- Closes a throw-away carbon cartridge that sits in the floor of a dispenser's filling hopper. Water enters through it; the user pulls the cartridge out by it.
- Datum: the cup's rim, which is level with the hopper floor when seated.
- Cup: polypropylene, 54 outside and 51 inside at the rim. The cap must never come off it.
- Carbon, in a mesh bag, reaches the rim within a 48 diameter.
- O-ring 53 × 2 round the cup: it rests on a bead whose top is 4.2 below the rim and needs a groove 2.7 high. Its seat in the hopper is 57.35 in diameter and opens to 58.2 at the floor.
- The cartridge must stop at the hopper floor.
- Pull: 20 to 40 N with one finger, wet.
- Drinking water, cold. 84 mm of free height above.
- One per machine, 50,000 a year, plus refills.

The cap is moulded in PP like the cup, so the two can be welded by ultrasound. A lip 2 mm deep locates in the cup's bore. At its root it is 0.15 a side too large over 1 mm, and this melts into a tight shear joint.

Outside the cup's rim a skirt reaches down 1.5. Its lower face is the upper flank of the O-ring's groove, and the cup's bead is the lower one. The ring goes on before the cap, and neither part needs an undercut for the groove. A brim of 62 diameter and 1.5 thickness covers the 58.2 opening and stops the cartridge on the floor.

Ten radial slots, 11 × 1.5, let the water in; the bag holds the granules. They are turned by 18° so that none runs under the loop.

The loop reaches 24 above the cup's rim, with an opening of 28 × 15.5 for a finger. A slide forms it. Its strength at 40 N is to be tested.

CAD program (CadQuery, mm):

```python
"""Filter cap."""

import cadquery as cq

THIN = 2
DRAFT = 0.6
SHEAR, SHEAR_L = 0.15, 1  # ultrasonic shear joints: what melts away a side, and over what length
FILTER_BEAD = 56.8
BEAD_H = 1.5
GRIP_LOOP = (36, 24)
FILTER_D = 54
FILTER_WALL = 1.5
FILTER_BRIM = 62


def weld_lip(r, t):
    """Profile of a lid's lip in a bore of radius r: its tip locates, its root is the shear joint."""
    return [(r - t, 0), (r - t, -2), (r - 0.05, -2), (r - 0.05, -SHEAR_L - 0.2), (r + SHEAR, -SHEAR_L), (r + SHEAR, 0)]


def filter_slots(inner, outer):
    return (
        cq.Workplane("XY")
        .polarArray((inner + outer) / 2, 18, 360, 10)
        .slot2D(outer - inner, 1.5)
        .extrude(FILTER_WALL)
    )


def finger_opening():
    w, h = GRIP_LOOP
    bottom, top = FILTER_WALL + 3, h - 4
    return (
        cq.Workplane("XZ")
        .center(0, (bottom + top) / 2)
        .rect(w - 8, top - bottom)
        .extrude(THIN, both=True)
        .edges("|Y")
        .fillet(6)
    )


r, brim = FILTER_D / 2, FILTER_BRIM / 2
skirt = [(r + 0.05, 0), (r + 0.05, -BEAD_H), (FILTER_BEAD / 2, -BEAD_H), (FILTER_BEAD / 2, 0)]
cap = (
    cq.Workplane("XZ")
    .polyline([(0, 0), *weld_lip(r - FILTER_WALL, 1.2), *skirt, (brim, 0), (brim, FILTER_WALL), (0, FILTER_WALL)])
    .close()
    .revolve(360, (0, 0, 0), (0, 1, 0))
    .cut(filter_slots(11, 22))
)

# a loop for a finger
loop = (
    cq.Workplane("XY", origin=(0, 0, FILTER_WALL))
    .placeSketch(cq.Sketch().rect(GRIP_LOOP[0], 2.4).vertices().fillet(0.8))
    .extrude(GRIP_LOOP[1] - FILTER_WALL, taper=DRAFT)
    .cut(finger_opening())
)

result = cap.union(loop)
```
